Two plastic gears of a servo turn freely on one fixed pin, which this brief covers. Heights are from the deck's thrust face, in mm.
- Below: a hole in glass-filled PBT, pressed, 1.65 deep.
- Above: a snug socket in the cover, from 10.85 to 13.05. The pin must not touch its end.
- Load at stall: 84 N sideways at 5.45, and 37 N at 9.9, from gears that run greased at up to 2,600 rpm.
- The smaller gear has a pinion with a 2.7 root circle and needs 0.6 of plastic around its bore, which has 0.04 of play. Holes and bores are made to suit the pin.
- At stall it may bend by 0.08 at most, so that the small teeth stay well in mesh.
- Quantity: 200,000 a year.

The diameter is caught between bending and the small pinion. A 2.7 mm root circle with 0.6 mm of plastic allows a bore of 1.5 mm, so the pin is 1.4 mm.

Taken as a beam on two supports 10.85 mm apart, it sees 84 × 10.85 / 4 = 228 N·mm, or about 850 MPa. The second load is close to the socket and adds only some 65 MPa. Soft wire would stay bent, so it is bearing steel, hardened and ground, which also gives the gears a smooth, hard track. Under both loads it bends by about 0.063 mm; a 1.2 mm pin would bend 1.85 times as far, which is too much.

The length is 1.65 + 10.85 + 2.0 = 14.5 mm, which leaves 0.2 mm free at the socket's end. Both ends have a 0.1 mm chamfer, to start in the press hole and in the socket. The pin has no head or groove, as the two parts hold it between them.

The part in OpenSCAD (millimetres):

```openscad
// Centre pin. It stands on z = 0, its lower end, which is 1.65 mm below the deck's thrust face.

$fn = 96;

centre_pin_d = 1.4;
centre_pin_length = 14.5;
pin_chamfer = 0.1;

module pin(d, length, chamfer) {
    rotate_extrude()
        polygon([
            [0, 0],
            [d / 2 - chamfer, 0],
            [d / 2, chamfer],
            [d / 2, length - chamfer],
            [d / 2 - chamfer, length],
            [0, length]
        ]);
}

pin(centre_pin_d, centre_pin_length, pin_chamfer);
```
